A plastic energy chain stands upright behind the mast of our forklift, one on each side. Its back run is fixed at the foot and must be kept from swaying; design the support for it. 40 a year, and one design should serve left and right.

Heights are from the floor. The chain is 42 deep and 56 wide. Its steel end bracket is 66.4 wide and 60 long, centred at 1,430, with two M5 threads in each cheek at 1,415 and 1,445, 12 in front of the plane behind the chain. A lead enters from below. With the mast down, the chain's bend starts at 2,232; it rises 1,100 as the mast lifts, and the front run moves with the mast. The support fixes to an upright steel sheet beside the chain, whose top is at 1,220.

The chain needs a back and two sides, but must be free to roll round its bend above the guide. A channel bent from 3 mm S235 does that. It is 67.2 wide inside, to take the end bracket, and runs from 950 to 2,140, just short of the lowest bend. The bracket's own width is 66.4: a channel of just that width would leave it no play, and paint or a bend that is 0.5 out would keep it from going in. So the inside is 0.8 wider; the screws then draw the bracket against one flange.

One flange is 34 deep. The other is deeper and turns in with a lip, which leaves 42.6 for the 42 chain and keeps the run from falling forward. The lip starts at 1,490, above the end bracket, so the bracket goes in from the front.

Both flanges have the two 5.5 holes for the bracket's screws, and either can lie against the sheet. So one part serves both sides. It is welded on over the 270 between 950 and 1,220. Above 2,140 the raised chain stands free, which is the price of a short guide.

CAD program (CadQuery, mm):

```python
"""Rear guide."""

import cadquery as cq

SHELF_Y = 515.5
TRACK_H = 42
TRACK_W = 56
GUIDE_T = 3
GUIDE_PLAY = 0.3
CLEVIS_T, CLEVIS_L, CLEVIS_SCREWS = 5, 60, [(12, -15), (12, 15)]  # the bracket at each end of a chain: its wall, its length and its tapped holes
CLEVIS_HALF = TRACK_W / 2 + 0.2 + CLEVIS_T
BRACKET_PLAY = 0.4  # on each side of the end bracket, for paint and bending
GUIDE_HALF = CLEVIS_HALF + BRACKET_PLAY + GUIDE_T
REAR_TRACK = dict(x=578, z=2232, r=82, y=SHELF_Y + GUIDE_HALF, front=1000, back=1430)
REAR_GUIDE_Z = (950, 2140)


def block(x0, x1, y0, y1, z0, z1):
    return cq.Workplane(origin=(x0, y0, z0)).box(x1 - x0, y1 - y0, z1 - z0, centered=False)


def track_guide(depth, z0, z1, end, lip=False):
    """A channel along z for an energy chain: the inside of its back on x = 0, open toward +x. The chain's end bracket is screwed in at z = end, through either flange; a lip starts above it."""
    inside, half = TRACK_H + 2 * GUIDE_PLAY, GUIDE_HALF - GUIDE_T
    front = inside + GUIDE_T
    outer = block(-GUIDE_T, front, -GUIDE_HALF, GUIDE_HALF, z0, z1).edges("|Z").fillet(2 * GUIDE_T)
    inner = block(0, inside, -half, half, z0, z1).edges("|Z").fillet(GUIDE_T)
    part = outer.cut(inner)

    # the open front, beside the lip
    lip_y = 25 - (GUIDE_HALF - GUIDE_T / 2) if lip else -GUIDE_HALF - 1
    part = part.cut(block(depth, front + 1, lip_y, GUIDE_HALF + 1, z0 - 1, z1 + 1))
    if lip:
        part = part.cut(block(depth, front + 1, -GUIDE_HALF - 1, 0, z0 - 1, end + CLEVIS_L))

    screws = (
        cq.Workplane("XZ", origin=(0, 0, end))
        .pushPoints(CLEVIS_SCREWS)
        .circle(5.5 / 2)
        .extrude(GUIDE_HALF + 1, both=True)
    )
    return part.cut(screws)


result = track_guide(34, *REAR_GUIDE_Z, REAR_TRACK["back"], lip=True)
```
